We need the left half of the block that joins a toy robot's legs to its torso. Axes: x backward, y up from the floor, z left from the middle, where the other half meets it.

- Torso opening: x = −11 to 20, y = 104.9 to 134.1. A torso screw boss crosses at y = 119.5, z = 0: 4.6 mm thick in front, 7.2 behind.
- Thigh: swings about (−2, 122). Its inner face is at z = 33.5, its bore 14.2 mm, ending in a lip at z = 46 to 48 with a 6.8 mm hole.
- Link: pivots at (13, 120), z = 45 to 51, eye 7.2 mm. It is reached through an arc slot in the thigh, 9.2 mm wide, its end centres 19.3 degrees each way. The slot's ends must stop the thigh at 12 degrees.
- Rocker: upright 4 mm pivot at x = −2, z = 0; its arm goes out to the thigh at y = 110.5, 3 mm thick, turning 4 degrees each way.
- Motor leads cross the top at x = 4 to 10.

A foot may be pulled sideways with 67 N, 120 mm below the hip. 100,000 a year.

The sideways pull sets the peg: 67 N × 120 mm = 8 N m at the root of whatever carries the thigh. I mould a hollow peg on the block, at its root 14.3 mm outside and about 8.8 inside, with a section modulus of 245 mm³. That gives 33 MPa, close to what ABS bears, so the wall behind it is 3.4 mm and the root is blended.

The peg's shoulder stands at z = 45.8 and a 6.4 mm tip at 48.2, so a washer and screw hold the thigh's lip with 0.2 mm of play on each side.

The link's post is 8.6 mm wide and drawn out to 13 along the arc. It stiffens the post and makes the slot's ends meet it at 12 degrees. A 6.9 mm pin on its end carries the link.

Inside, floor and shelf each hold half of the rocker's bearing, and a 9.2 × 4.6 mm window lets its arm out. The leads lie in an open channel on top. Three screw posts join the halves. All of it is formed along z, in one injection mould.

The part in CadQuery (millimetres):

```python
"""Left hip half."""

import math
import cadquery as cq

MID_WALL = 1.6
THIN = 1.2
DRAFT = 1
DEEP_DRAFT = 0.6
PLAY = 0.2
LEAD = 0.5
TALL = 60  # higher than any half shell
BIG_D, BIG_LENGTH, BIG_POST, BIG_HEAD = 2.3, 8, 4.6, 4.8  # thread, length, its post, the bore for its head
PILOT, PILOT_DEPTH, NEST = 0.8, 15, 1  # pilot hole as a share of the screw; its depth; how far a post nests in its well
TORSO_SCREWS = [(0, 119.5), (-37, 160), (37, 160)]
LEG_X = 48
HIP = (-2, 122)
LINK_OFFSET = (15, -2)
LINK_TOP_PIN_D = 7
LINK_POST_D = 8.6
LINK_T = 6
LINK_POST_TURN, LINK_POST_WALL = 8.3, 2.3  # the post is drawn out to 13 along the link's pull: about 35 MPa when the foot is pulled forward or back with 67 N
HIP_BLOCK, HIP_BLOCK_W, HIP_WALL, HIP_SCREWS = (-11, 105, 20, 134), 32.8, 3.4, [(15, 129.6), (6.8, 109.6), (14.8, 109.6)]
HIP_CHANNEL = (4, 10, 127.6)
HIP_PEG_D, HIP_PEG_WALL, HIP_TIP_D, HIP_LIP = 14, 2.6, 6.4, 2
ROCKER_Y = 110.5
ROCKER_PIN_D = 4
ROCKER_SHELF = 113.2


def polar(radius, angle, about=(0, 0)):
    return about[0] + radius * math.cos(math.radians(angle)), about[1] + radius * math.sin(math.radians(angle))


def block_outline(z):
    """The outline of the hip block, with the channel in its upper side."""
    (x0, y0, x1, y1), (near, far, floor) = HIP_BLOCK, HIP_CHANNEL
    return (
        cq.Workplane("XY", origin=(0, 0, z))
        .moveTo(x0 + 5, y0)
        .lineTo(x1 - 5, y0).tangentArcPoint((5, 5))
        .lineTo(x1, y1 - 4.7).tangentArcPoint((-4.7, 4.7))
        .lineTo(far + 2.2, y1).tangentArcPoint((-2.2, -2.2))
        .lineTo(far, floor + 1.5).tangentArcPoint((-1.5, -1.5))
        .lineTo(near + 1.5, floor).tangentArcPoint((-1.5, 1.5))
        .lineTo(near, y1 - 2.2).tangentArcPoint((-2.2, 2.2))
        .lineTo(x0 + 5, y1).tangentArcPoint((-5, -5))
        .lineTo(x0, y0 + 5).tangentArcPoint((5, -5))
        .close()
    )


def flared(x0, y0, x1, y1, z, draft, radius=0):
    """A rectangular pad from z up to TALL, true to its size at z. It widens upward."""
    grow = (TALL - z) * math.tan(math.radians(draft))
    profile = cq.Sketch().rect(x1 - x0 + 2 * grow, y1 - y0 + 2 * grow)
    if radius:
        profile = profile.vertices().fillet(radius + grow)
    top = cq.Plane(((x0 + x1) / 2, (y0 + y1) / 2, TALL), (1, 0, 0), (0, 0, -1))
    return cq.Workplane(top).placeSketch(profile).extrude(TALL - z, taper=draft)


def peg(at, d, z0, z1, draft=DRAFT):
    """A round pad, d across at z0."""
    length = abs(z1 - z0)
    return cq.Solid.makeCone(d / 2, d / 2 - length * math.tan(math.radians(draft)), length, cq.Vector(*at, z0), cq.Vector(0, 0, math.copysign(1, z1 - z0)))


def pin(at, d, tip, root, draft=DEEP_DRAFT, lead=LEAD):
    """A round pad that is d across at its tip, has a lead-in there, and widens toward its root."""
    step, wide = math.copysign(lead, root - tip), d / 2 + abs(root - tip) * math.tan(math.radians(draft))
    return (
        cq.Workplane("XZ")
        .polyline([(0, tip), (d / 2 - lead, tip), (d / 2, tip + step), (wide, root), (0, root)])
        .close()
        .revolve(360, (0, 0, 0), (0, 1, 0))
        .translate((*at, 0))
    )


def bore(radius, start, way, length):
    """A cylinder on the seam, to cut a half bearing."""
    return cq.Workplane(cq.Plane(start, (0, 0, -1), way)).circle(radius).extrude(length)


LINK_TOP = (HIP[0] + LINK_OFFSET[0], HIP[1] + LINK_OFFSET[1])


def link_pad(turn, steps):
    """A solid on the arc that the link's pin runs through in the thigh, turn degrees each way, from its widths (z, width)."""
    reach, way = math.hypot(*LINK_OFFSET), math.degrees(math.atan2(LINK_OFFSET[1], LINK_OFFSET[0]))
    first, last = way - turn, way + turn
    sections = []
    for z, width in steps:
        outer, inner = reach + width / 2, reach - width / 2
        sections.append(
            cq.Workplane("XY", origin=(0, 0, z))
            .moveTo(*polar(outer, first, HIP))
            .threePointArc(polar(outer, way, HIP), polar(outer, last, HIP))
            .threePointArc(polar(width / 2, last + 90, polar(reach, last, HIP)), polar(inner, last, HIP))
            .threePointArc(polar(inner, way, HIP), polar(inner, first, HIP))
            .threePointArc(polar(width / 2, first - 90, polar(reach, first, HIP)), polar(outer, first, HIP))
            .close()
            .val()
        )
    return cq.Solid.makeLoft(sections, True)


x0, y0, x1, y1 = HIP_BLOCK
inside, shoulder, link, core_w = HIP_BLOCK_W - HIP_WALL, LEG_X - HIP_LIP - PLAY, LEG_X - LINK_T / 2 - PLAY, LINK_POST_D - 2 * LINK_POST_WALL

room = block_outline(-0.5).offset2D(-MID_WALL).extrude(inside + 0.5, taper=DEEP_DRAFT)
room = room.cut(flared(x0, ROCKER_SHELF, HIP_SCREWS[1][0], ROCKER_SHELF + MID_WALL, -1, DEEP_DRAFT))
for at in HIP_SCREWS:
    room = room.cut(peg(at, BIG_HEAD + 2 * MID_WALL + 0.4, -NEST, TALL, -DEEP_DRAFT))

hip = (
    block_outline(0)
    .extrude(HIP_BLOCK_W, taper=DEEP_DRAFT)
    # each peg has a blend at its root
    .union(pin(HIP, HIP_PEG_D, shoulder, HIP_BLOCK_W - 1, lead=0.8))
    .union(peg(HIP, HIP_PEG_D + 0.3 + 2 * (LEAD + PLAY), HIP_BLOCK_W - PLAY, HIP_BLOCK_W + LEAD + PLAY, 45))
    .union(pin(HIP, HIP_TIP_D, LEG_X + PLAY, shoulder - 1))
    .union(link_pad(LINK_POST_TURN, [(HIP_BLOCK_W - PLAY, LINK_POST_D + 1.2), (HIP_BLOCK_W + 0.4, LINK_POST_D), (link - 0.4, LINK_POST_D - 0.25), (link, LINK_POST_D - 1)]))
    .union(pin(LINK_TOP, LINK_TOP_PIN_D - 0.1, LEG_X + LINK_T / 2 + 1.5, link - 1, lead=1))
    .cut(room)
)

# the torso's lowest screw boss runs through the block
through_y = TORSO_SCREWS[0][1]
hip = (
    hip.cut(bore(ROCKER_PIN_D / 2 + 0.1, (HIP[0], y0 - 1, 0), (0, 1, 0), ROCKER_SHELF + 3 - (y0 - 1)))
    .cut(bore(BIG_POST / 2 + 0.25, (x0 - 1, through_y, 0), (1, 0, 0), 1 - x0))
    .cut(bore(BIG_HEAD / 2 + THIN + 0.35, (1, through_y, 0), (1, 0, 0), x1))
    .cut(flared(HIP[0] - 4.6, ROCKER_Y - 2.3, HIP[0] + 4.6, ROCKER_Y + 2.3, inside - 0.1, DRAFT, 1))
)

core = peg(HIP, HIP_PEG_D - 2 * HIP_PEG_WALL, inside - 0.1, shoulder - 2, DEEP_DRAFT).cut(peg(HIP, BIG_POST, LEG_X - BIG_LENGTH - 2.5, TALL, -DEEP_DRAFT))
hip = (
    hip.cut(cq.Workplane(obj=core))
    .cut(peg(HIP, PILOT * BIG_D, LEG_X + PLAY + 0.1, LEG_X - BIG_LENGTH - 1, DEEP_DRAFT))
    .cut(link_pad(LINK_POST_TURN, [(inside - 0.1, core_w), (link - 2, core_w - 0.3)]))
    .cut(peg(LINK_TOP, core_w - 1, link - 3, LEG_X + LINK_T / 2, DEEP_DRAFT))
)

# each post is hollow above its pilot hole and has a spigot that nests in its well
spigot = BIG_POST - 0.4
for at in HIP_SCREWS:
    hip = (
        hip.cut(peg(at, BIG_HEAD - 0.4, PILOT_DEPTH + 0.6, TALL, -DEEP_DRAFT))
        .union(pin(at, spigot, -NEST, 0, 0, 0.1 * spigot))
        .cut(peg(at, PILOT * BIG_D, -NEST - 0.2, PILOT_DEPTH - NEST, DEEP_DRAFT))
    )

result = hip
```
